The last pinion of a tail servo drives its output gear and sees the highest tooth load, 0.22 N m at stall. It turns on a 2 mm hardened pin, goes on it teeth first, and carries a wheel above its teeth, 2 mm thick with a 4.8 mm bore. With that wheel's underside as zero, the output gear lies from -3.4 to -0.4 mm on 11 mm centres: 40 teeth, module 0.4, 20 degree pressure angle, profile shift -0.3, cut 0.04 mm thin. Another gear on the pin ends at -3.55 mm. The housing is moulded, and cold, runout and tolerances can close the centres by 0.093 mm; the mesh must still run. Quantity is 20,000 a year, greased for -20 to +60 C.

The force on the teeth is 0.22 / 0.003 = 73 N, so the pinion is case-hardened 16MnCr5, turned and hobbed. Root stress is estimated at 290 MPa, to be tested.

Fifty-five teeth fill the centres, which leaves 15. The +0.3 shift keeps them free of undercut. They are cut 0.04 mm thin like the mating gear's: together that lets the flanks close by 0.08 / (2 tan 20°) = 0.11 mm, and tips meet roots at 0.10 mm, just over the 0.093 needed. The teeth stay as hardened, without grinding.

The face is 3.5 mm. It covers the whole output gear and stops 0.05 mm above the gear below. The wheel's seat, 4.82 x 2 mm, is a 0.02 mm press and smaller than the 5.24 mm tooth roots, clear of the hob. The 2.015 mm bore has its lead-in at the toothed end.

The model, in CadQuery:

```python
"""Third pinion. Its toothed end is z = 0; the wheel's underside, from which the brief counts, lies at z = 3.5."""

from math import acos, cos, degrees, pi, radians, sin, tan
import cadquery as cq

LEAD_IN = 0.3
PIN_BORE = 2.015  # hardening and the press of the wheel close it a little, so each compound gear is lapped back to this size
PINION_3 = (0.4, 15, 0.3, 0.04)
PRESSURE_ANGLE = 20
PRESS = 0.02
WHEEL_3_B = 2
PINION_3_B = 3.5
LARGE_SPIGOT = 4.8


def polar(r, angle):
    return r * cos(radians(angle)), r * sin(radians(angle))


def tip_d(gear):
    module, teeth, shift, _ = gear
    return module * (teeth + 2 + 2 * shift)


def root_d(gear):
    module, teeth, shift, _ = gear
    return module * (teeth - 2.5 + 2 * shift)


def toothed(gear):
    """Outline of involute teeth, one of them on +x."""
    module, teeth, shift, backlash = gear
    alpha, pitch_r = radians(PRESSURE_ANGLE), module * teeth / 2
    base_r, root_r, tip_r = pitch_r * cos(alpha), root_d(gear) / 2, tip_d(gear) / 2
    thick = module * (pi / 2 + 2 * shift * tan(alpha)) - backlash
    start_r = max(base_r, root_r)

    def half(r):
        roll = acos(min(base_r / r, 1))
        return degrees(thick / (2 * pitch_r) + tan(alpha) - alpha - tan(roll) + roll)

    radii = [start_r + (tip_r - start_r) * f for f in (0, 0.15, 0.4, 0.7, 1)]
    outline = cq.Workplane("XY").moveTo(*polar(root_r, -half(start_r)))
    for k in range(teeth):
        mid, pitch = k * 360 / teeth, 360 / teeth
        rising = [polar(r, mid - half(r)) for r in radii]
        falling = [polar(r, mid + half(r)) for r in reversed(radii)]
        if root_r < start_r:
            outline = outline.lineTo(*rising[0])
        outline = (
            outline.spline(rising[1:], includeCurrent=True)
            .threePointArc(polar(tip_r, mid), falling[0])
            .spline(falling[1:], includeCurrent=True)
        )
        if root_r < start_r:
            outline = outline.lineTo(*polar(root_r, mid + half(start_r)))
        outline = outline.threePointArc(
            polar(root_r, mid + pitch / 2), polar(root_r, mid + pitch - half(start_r))
        )
    return outline.close()


gear = PINION_3
face = PINION_3_B
seat_d = LARGE_SPIGOT
seat_l = WHEEL_3_B

spigot = (
    cq.Workplane("XY", origin=(0, 0, face))
    .circle((seat_d + PRESS) / 2)
    .extrude(seat_l)
    .faces(">Z")
    .edges()
    .chamfer(0.15)
)

result = (
    toothed(gear)
    .extrude(face)
    .union(spigot)
    .faces(">Z")
    .workplane(origin=(0, 0, 0))
    .hole(PIN_BORE)
    .faces("<Z")
    .edges(cq.selectors.RadiusNthSelector(0))
    .chamfer(LEAD_IN)
)
```
